Right half of a toy robot's gearbox, 50,000 a year. Datum: the axle's axis at the seam; x forward, y up, z right; mm.

- Base: socket x -12.6 to 17.6, up to z 18.1, rim at y -5; deck at y -19, 1.5 thick, latch slots at x -8 and 13, z 0 to 4, their outer edges carried down to y -24.4 as catches.
- Axle: 3 across; a sleeve turns with it from z 24.75.
- Steel pins, 2 across: (2.5, 27) ending at z 13.9; (0.4, 17.2) at 10.3; (7.1, 9.1) at 7.0. Their gears reach z 8.4, 4.8 and 1.5. The first is pushed outward 5.6 above its pin.
- Motor: can 24.4 x 12.3, upright at x 2.5, z 4, face at y 38.5, nose 6 x 1.2 below; a 7 wide bar on top. Two leads, 1.1 across, leave upward.
- Left half: screws 2.2 x 8 from this side at (13.2, 34.3), (-8.2, 34.3), (2.5, -14.6); its screw bosses, 4.6 across, stand 1 into this half, and its blind holes take the pins' other ends.
- Body: tongues grip a rail at x -8.5 to -7, y 55 to 58.

Gear forces reach 3 N; used in dry places, with gears and shafts in silicone grease.

Forces of 3 N and the grease allow plain bearings in the moulding itself. I choose clear ABS, moulded with 1.5 mm walls and parted at the seam, so every boss and rib draws along z.

The shell is 18 mm deep. An 8 mm boss carries the axle's bearing out to z 24.5, which spreads the two bearings; its bore is 3.2 mm. Each pin sits more than 5 mm deep in a blind 2.1 mm hole. With 0.1 mm of play it can still lean about 1° or slide out there, until the left half's holes take its other end and keep it straight and in place. The first gear is pushed away from the motor, so a 2.4 mm pad stands 0.05 mm behind it at the mesh.

A shelf under the motor's face and two cradles hold the can with 0.05 mm of play, and two ribs key the bar on top. A turret leads the wires up to a notch that nips them.

The screw wells leave a 2 mm floor, so 6 mm of each screw reach into the other half. Two hooks with 0.55 mm barbs snap under the deck.

The part in build123d (millimetres):

```python
"""Gearbox right shell."""

from math import acos, atan2, cos, degrees, dist, radians, sin, tan
from build123d import *

WALL = 1.5
RIB = 1.2
FINE_DRAFT = 0.6  # on ribs, bores and guiding faces
PLAY = 0.25  # running clearance, on the diameter or at each end
SLIP = 0.15  # clearance of what is only located
LEAD = 0.3  # lead-in chamfer
HOOK_T, HOOK_W, HOOK_L, HOOK_BARB, HOOK_NOSE = 1.2, 4, 5.6, 0.55, 2.4  # snap hooks
SCREW_HOLE_D = 2.4
SCREW_FLOOR = 2
WELL_D = 5
WELL_BOSS_D, SCREW_BOSS_D, SPIGOT_H = 7.4, 4.6, 1
NIP, NIP_W = 0.9, 2.6  # the gap that grips a pair of leads where they leave a case
DECK_Z = 16
MODULE = 0.5
SHIFT = 0.3
MOTOR_TEETH = 8
SMALL_TEETH = 10
SECOND_TEETH = 30
THIRD_TEETH = 32
OUTPUT_TEETH = 36
FACE = 2.5
SMALL_FACE = 4.4
GEAR_GAP = 0.8
CROWN_R = (5.6, 6.8)
CROWN_T = 1.6
CROWN_PLAY, CROWN_PAD_D = {1: 0.05, -1: 0.15}, 2.4  # behind and before the crown; a pad backs it where the pinion pushes it off
CROWN_PINION_L = 5.3
PIN_L = 18
PIN_HOLE_D = 2.1
PIN_BOSS_D = 4.4
PIN_CORE_D = 2.4
AXLE_D = 3
MOTOR = dict(d=24.4, flats=None, body=12.3, cap=2.5, tabs=2.5, boss=6, boss_h=1.2, shaft=8)
BRUSH_HOLDER = (7, 20, 1.2)
AXLE_Z, SEAM_Y = 35, 2
CASE_X, CASE_W, CASE_TOP, CASE_R, CASE_EDGE = 2.5, 30, 55, 4, 2.5
CASE_FOOT = DECK_Z - AXLE_Z
CASE_DEPTH, TURRET_DEPTH = {1: 18, -1: 14}, {1: 10, -1: 3.5}  # right and left shell
TURRET_W, TURRET_TOP, TURRET_R = 11, 65, 2.5
CASE_SCREWS = [(CASE_X + 10.7, 34.3), (CASE_X - 10.7, 34.3), (CASE_X, -14.6)]
CASE_HOOK_X = 10.5
RIDGE_X, RIDGE_H, RIDGE_Y = -8.5, 3, 10  # on the gearbox's top, for the body's tongues
AXLE_BOSS_D, AXLE_BOSS_END, BEARING_L = 8, 24.5, 3.5
MOTOR_Y, MOTOR_Z, CRADLE_Y, CRADLE_PLAY = 38.5, 4, (41.5, 46.5), 0.05
KEEPER_X = (BRUSH_HOLDER[0] + WALL) / 2
CROWN_AT, SECOND_LEAN = (CASE_X, 27), 12
CROWN_Z = MOTOR_Z + MODULE * (MOTOR_TEETH / 2 + SHIFT + 1.25) + CROWN_T
SECOND_Z = CROWN_Z - CROWN_T - CROWN_PINION_L + GEAR_GAP + FACE
THIRD_Z = SECOND_Z - FACE - GEAR_GAP


def polar(r, angle, about=(0, 0)):
    return about[0] + r * cos(radians(angle)), about[1] + r * sin(radians(angle))


def bearing(a, b):
    return degrees(atan2(b[1] - a[1], b[0] - a[0]))


def meet(a, ra, b, rb, side):
    """The point ra from a and rb from b, to the left (1) or the right (-1) of the line from a to b."""
    d = dist(a, b)
    return polar(ra, bearing(a, b) + side * degrees(acos((ra**2 + d**2 - rb**2) / (2 * ra * d))), a)


def centres(teeth, mate=SMALL_TEETH):
    return MODULE * (teeth + mate) / 2


def slope(length, draft=FINE_DRAFT):
    return length * tan(radians(draft))


SECOND_AT = polar(centres(SECOND_TEETH), -90 - SECOND_LEAN, CROWN_AT)
THIRD_AT = meet((0, 0), centres(OUTPUT_TEETH), SECOND_AT, centres(THIRD_TEETH), -1)
GEAR_L = FACE + SMALL_FACE
CASE_GEARS = [(CROWN_AT, CROWN_Z, CROWN_T + CROWN_PINION_L), (SECOND_AT, SECOND_Z, GEAR_L), (THIRD_AT, THIRD_Z, GEAR_L)]
CASE_PINS = [(at, top - length / 2) for at, top, length in CASE_GEARS]


def drafted(sketch, z0, z1, mode=Mode.ADD, plane=Plane.XY, draft=FINE_DRAFT):
    """Extrudes the sketch from z0 to z1 of the plane; it narrows by the draft on the way."""
    with BuildPart() as prism:
        extrude(sketch, abs(z1 - z0), dir=(0, 0, 1), taper=draft)
        if (prism.part.center().Z > 0) != (z1 > z0):
            mirror(about=Plane.XY, mode=Mode.REPLACE)
    add(plane.offset(z0) * prism.part, mode=mode)


def turned(points, mode=Mode.ADD, place=Location()):
    """Revolves an outline of (radius, z) about Z; a pair of points in it is an arc through the first to the second."""
    with BuildPart() as solid:
        with BuildSketch(Plane.XZ):
            with BuildLine():
                last = points[0]
                for step in [*points[1:], points[0]]:
                    arc = isinstance(step[0], tuple)
                    ThreePointArc(last, *step) if arc else Line(last, step)
                    last = step[1] if arc else step
            make_face()
        revolve(axis=Axis.Z)
    add(place * solid.part, mode=mode)


def post(at, z0, z1, d, mode=Mode.ADD, plane=Plane.XY, draft=FINE_DRAFT, lead=0):
    """A boss or peg from its root at z0 to its tip at z1, where it is d across."""
    way = 1 if z1 > z0 else -1
    tip = [(d / 2, z1 - way * lead), (d / 2 - lead, z1)] if lead else [(d / 2, z1)]
    turned([(0, z0), (d / 2 + slope(abs(z1 - z0), draft), z0), *tip, (0, z1)], mode, plane.location * Pos(*at))


def bore(at, z0, z1, d, plane=Plane.XY, draft=0, lead=LEAD):
    """A cored hole from its chamfered mouth at z0 to z1, where it is d across."""
    way, mouth = 1 if z1 > z0 else -1, d / 2 + slope(abs(z1 - z0), draft)
    start = [(mouth + lead, z0), (mouth, z0 + way * lead)] if lead else [(mouth, z0)]
    turned([(0, z0), *start, (d / 2, z1), (0, z1)], Mode.SUBTRACT, plane.location * Pos(*at))


def oblong(x0, x1, y0, y1, r=0):
    with BuildSketch() as outline:
        with Locations(((x0 + x1) / 2, (y0 + y1) / 2)):
            RectangleRounded(abs(x1 - x0), abs(y1 - y0), r) if r else Rectangle(abs(x1 - x0), abs(y1 - y0))
    return outline.sketch


def figure(*points, inset=0):
    with BuildSketch() as outline:
        with BuildLine():
            Polyline(*points, close=True)
        make_face()
        if inset:
            offset(amount=-inset, kind=Kind.INTERSECTION)
    return outline.sketch


def arch(r, drop, lean=0, corner=0):
    """A round top about the origin on two flanks that lean out on their way down."""
    x, y = polar(r, lean)
    foot = x + slope(drop + y, lean)
    with BuildSketch() as outline:
        with BuildLine():
            Polyline((-x, y), (-foot, -drop), (foot, -drop), (x, y))
            ThreePointArc((x, y), (0, r), (-x, y))
        make_face()
        if corner:
            fillet(outline.vertices().group_by(Axis.Y)[0], corner)
    return outline.sketch


def hook(x, way, deck, root=HOOK_T):
    """A snap hook that hangs through the deck, its barb on the side `way` of x."""
    catch, back = deck - HOOK_L, x - way * HOOK_T
    return figure((x - way * root, deck + 1), (x, deck + 1), (x, catch), (x + way * HOOK_BARB, catch), (x + way * HOOK_BARB, catch - 0.4),
                  (x - way * LEAD, catch - HOOK_NOSE), (back, catch - HOOK_NOSE))


def screw_wells(screws, depth):
    """Wells for the screws that close a case, each with a recess for the other shell's boss."""
    way = 1 if depth > 0 else -1
    for at in screws:
        bore(at, depth, way * (SPIGOT_H + SCREW_FLOOR), WELL_D, draft=FINE_DRAFT, lead=0)
        bore(at, 0, way * SPIGOT_H, SCREW_BOSS_D + SLIP)
        bore(at, 0, depth, SCREW_HOLE_D, lead=0)


def gear_seat(top, length, side, play=PLAY):
    """Where a shell's boss ends beside an idler."""
    return top + play if side > 0 else top - length - play


def case_block(side, inset=0):
    """The right (1) or left (-1) half of the gearbox as one solid; with an inset, the room in it."""
    parts = []
    for width, low, top, r, depth, edge in ((CASE_W, CASE_FOOT + inset, CASE_TOP, CASE_R, CASE_DEPTH[side], CASE_EDGE),
                                            (TURRET_W, CASE_TOP - 2 * CASE_R, TURRET_TOP, TURRET_R, TURRET_DEPTH[side], 2)):
        with BuildPart() as part:
            drafted(oblong(CASE_X - width / 2 + inset, CASE_X + width / 2 - inset, low, top - inset, r - inset), 0, side * (depth - inset))
            fillet(part.faces().sort_by(Axis.Z)[-1 if side > 0 else 0].edges(), edge - inset)
        parts.append(part.part)
    with BuildPart() as block:
        add(parts)
    return block.part


def turret_notch():
    return oblong(CASE_X - NIP_W / 2, CASE_X + NIP_W / 2, TURRET_TOP - 2 * WALL, TURRET_TOP + 2)


def case_shell(side):
    depth, x0, x1 = side * CASE_DEPTH[side], CASE_X - CASE_W / 2, CASE_X + CASE_W / 2
    motor_top = MOTOR_Y + MOTOR["body"]
    with BuildPart() as ribs:  # shelf, cradles and keepers round the motor
        drafted(oblong(x0, x1, MOTOR_Y - WALL, MOTOR_Y), depth, 0)
        for y in CRADLE_Y:
            drafted(oblong(x0, x1, y - WALL / 2, y + WALL / 2), depth, 0)
        for d, y0, y1 in ((MOTOR["d"] + CRADLE_PLAY, MOTOR_Y, motor_top), (MOTOR["boss"] + PLAY, MOTOR_Y - 2 * WALL, MOTOR_Y)):
            seat = Plane.XZ.offset(-y0) * Pos(CASE_X, MOTOR_Z) * Rot(0, 0, 90 - side * 90) * arch(d / 2, MOTOR_Z + 1, 2)
            if side > 0 or d > 2 * MOTOR_Z:
                extrude(seat, y1 - y0, dir=(0, 1, 0), mode=Mode.SUBTRACT)
        for x in (CASE_X - KEEPER_X, CASE_X + KEEPER_X):
            drafted(oblong(x - WALL / 2, x + WALL / 2, motor_top + SLIP, CASE_TOP), depth, MOTOR_Z + side * 5)
    with BuildPart() as room:
        add(case_block(side, WALL))
        add(ribs.part, mode=Mode.SUBTRACT)
        for at in CASE_SCREWS:
            post(at, depth, 0, WELL_BOSS_D if side > 0 else SCREW_BOSS_D + 1.6, Mode.SUBTRACT)
    with BuildPart() as shell:
        add(case_block(side))
        drafted(oblong(RIDGE_X, RIDGE_X + WALL, CASE_TOP - 1, CASE_TOP + RIDGE_H), 0, side * RIDGE_Y + SEAM_Y)
        add(room.part, mode=Mode.SUBTRACT)
        for (at, top, length), (_, middle) in zip(CASE_GEARS, CASE_PINS):
            seat = gear_seat(top, length, side, CROWN_PLAY[side] if at == CROWN_AT else PLAY)
            end = middle + side * (PIN_L / 2 + (0 if side > 0 else 0.2))
            post(at, depth - side * WALL, seat, PIN_BOSS_D)
            bore(at, seat, end, PIN_HOLE_D)
            bore(at, depth, end + side * RIB, PIN_CORE_D, draft=FINE_DRAFT, lead=0)
        drafted(turret_notch(), 0, side * NIP / 2, Mode.SUBTRACT, draft=0)
    return shell.part


with BuildPart() as shell:
    add(case_shell(1))
    screw_wells(CASE_SCREWS, CASE_DEPTH[1])
    post(polar(CROWN_R[0], 90, CROWN_AT), CASE_DEPTH[1] - WALL, CROWN_Z + CROWN_PLAY[1], CROWN_PAD_D, lead=LEAD)
    post((0, 0), CASE_DEPTH[1], AXLE_BOSS_END, AXLE_BOSS_D)
    bore((0, 0), CASE_DEPTH[1] - WALL, AXLE_BOSS_END - BEARING_L + 0.5, AXLE_BOSS_D - 2 * WALL, draft=FINE_DRAFT, lead=0)
    bore((0, 0), AXLE_BOSS_END - BEARING_L + 0.5, AXLE_BOSS_END, AXLE_D + 0.2)
    for way in (1, -1):
        drafted(hook(CASE_X + way * CASE_HOOK_X, way, CASE_FOOT), 0, HOOK_W)

result = shell.part
```
